A window panel of coated cloth, 1,150 mm wide, needs its free edge finished so that it carries a stiffening pole.

- **Datum:** the panel's cut edge.
- **Pole:** round, 16 mm across and 1,150 mm long, its axis 91 mm beyond the datum. It is slid in by hand and must not work out endways.
- **Webbing:** at both sides a 25 mm strap is sewn to your part, centred 25 mm beyond the datum and reaching 50 mm in. It needs flat cloth.
- **Load:** a gale puts 160 N on this edge, which leaves through the two straps.

The edge is rolled up, let down and handled daily, in rain and frost. Three per shelter, 4,500 a year.

Rolling and folding call for something soft, so the sleeve is the panel's own coated polyester, cut on the CNC table and sewn on. A 20 mm lap joins it to the panel; from there it steps back into the panel's plane, so the edge hangs straight.

The cloth goes once round the pole and is sewn back on itself in a 20 mm lap. That lap starts 22 mm from the pole's axis, which leaves the pole free to slide in. It ends 49 mm beyond the panel's edge, so the webbing, which needs the cloth out to 37.5 mm, lies on a single flat layer.

A tab closes each end of the sleeve, folded like the end of a parcel. It covers the whole of the pole's 16 mm end; once the pole is in, it is turned 20 mm onto the back of the sleeve and sewn to the lap, where the cloth is flat and the stitches stay at least 14 mm clear of the pole. A tab that reached only 20 mm from the lap toward the pole, with its own end loose, would cover just 6 mm of the pole's end, and the pole could push it aside. Across 1,150 mm of seam the 160 N is only 0.14 N/mm; the load gathers at the two straps, where the stitching must be strongest.

CAD program (CadQuery, mm):

```python
"""Window sleeve. Sewn along the lower panel's free edge.

The panel's cut edge lies at z = SLEEVE_SEAM = -475, along x; beyond it is toward -z.
"""

import math
import cadquery as cq

SPIGOT = 16
WEBBING = 25
CLOTH = 1  # for webbing, and for flame-retardant, PU-coated polyester that is really half as thick
LAP = 20
SEAM = CLOTH + 0.1
EASE = 3
NECK = 22
WINDOW = 1150
WINDOW_Y = 4
SIDE_TIE = 500
PANEL_Y, SLEEVE_SEAM = WINDOW_Y + CLOTH / 2, WEBBING - SIDE_TIE
SLEEVE = (PANEL_Y + (CLOTH + SPIGOT) / 2, SPIGOT / 2 + CLOTH - WINDOW / 2)
SIDES = (-1, 1)


def bend(p):
    """The signed radius of the cloth's middle at a station of a route."""
    return p[2] + math.copysign(CLOTH / 2, p[2]) if len(p) > 2 else 0


def heading(a, b):
    """The direction of the straight between two stations of a route, in radians."""
    return math.atan2(b[1] - a[1], b[0] - a[0]) - math.asin((bend(b) - bend(a)) / math.dist(a[:2], b[:2]))


def side_of(route):
    """The ends of the straights on the right-hand face of the cloth along a route."""
    def point(p, angle):
        off = -CLOTH / 2 - bend(p)
        return p[0] - off * math.sin(angle), p[1] + off * math.cos(angle)

    return [(point(a, heading(a, b)), point(b, heading(a, b))) for a, b in zip(route, route[1:])]


def band(route, start, end, plane="YZ"):
    """Sheet that follows a route in the plane, from start to end square to it."""
    there = side_of(route)
    back = side_of([(p[0], p[1], *(-r for r in p[2:])) for p in reversed(route)])
    sheet = cq.Workplane(plane).workplane(offset=start).moveTo(*there[0][0]).lineTo(*there[0][1])
    for a, b in there[1:]:
        sheet = sheet.tangentArcPoint(a, relative=False).lineTo(*b)
    sheet = sheet.lineTo(*back[0][0]).lineTo(*back[0][1])
    for a, b in back[1:]:
        sheet = sheet.tangentArcPoint(a, relative=False).lineTo(*b)
    return sheet.close().extrude(end - start)


def end_flap(route, start, end):
    """Flat cloth that fills the outline of a route, from start to end along x."""
    there = side_of(route)
    flap = cq.Workplane("YZ").workplane(offset=start).moveTo(*there[0][0]).lineTo(*there[0][1])
    for a, b in there[1:]:
        flap = flap.tangentArcPoint(a, relative=False).lineTo(*b)
    return flap.close().extrude(end - start)


def soft_fold(y, z, side):
    """The centre of a soft fold that lies against the line y, on the given side of it."""
    return y + side * (EASE + CLOTH / 2), z


def eye(leg, y, z, radius):
    """The end of a route that comes down the line y = leg, round a pole, and is sewn back on itself."""
    return [(y, z, radius), (*soft_fold(leg + SEAM, z + NECK, 1), -EASE), (leg + SEAM, z + NECK + LAP)]


lap = [(PANEL_Y - CLOTH, SLEEVE_SEAM + LAP), (PANEL_Y + CLOTH / 2, SLEEVE_SEAM - 1, CLOTH), (PANEL_Y - 1.5 * CLOTH, SLEEVE_SEAM - 7, -CLOTH)]
sleeve = band(lap + eye(PANEL_Y, *SLEEVE, SPIGOT / 2), -WINDOW / 2, WINDOW / 2)
# Tabs shut the pole in. They are drawn closed: once the pole is in, each is turned onto the sleeve's back and sewn to the lap
pole, fold, end = eye(PANEL_Y, *SLEEVE, SPIGOT / 2)
sewn = CLOTH - 0.1  # the step to a layer that is drawn as one with the cloth under it
turned = [(pole[0] + pole[2] + sewn + CLOTH / 2, pole[1] - 1), (*pole[:2], pole[2] + sewn), (*fold[:2], fold[2] + sewn), (end[0] + sewn, end[1])]
for s in SIDES:
    outside = s * (WINDOW / 2 + CLOTH)
    sleeve = sleeve.union(end_flap([(PANEL_Y, end[1]), pole, fold, end], *sorted((s * WINDOW / 2, outside))))
    sleeve = sleeve.union(band(turned, *sorted((s * (WINDOW / 2 - LAP), outside))))

result = sleeve
```
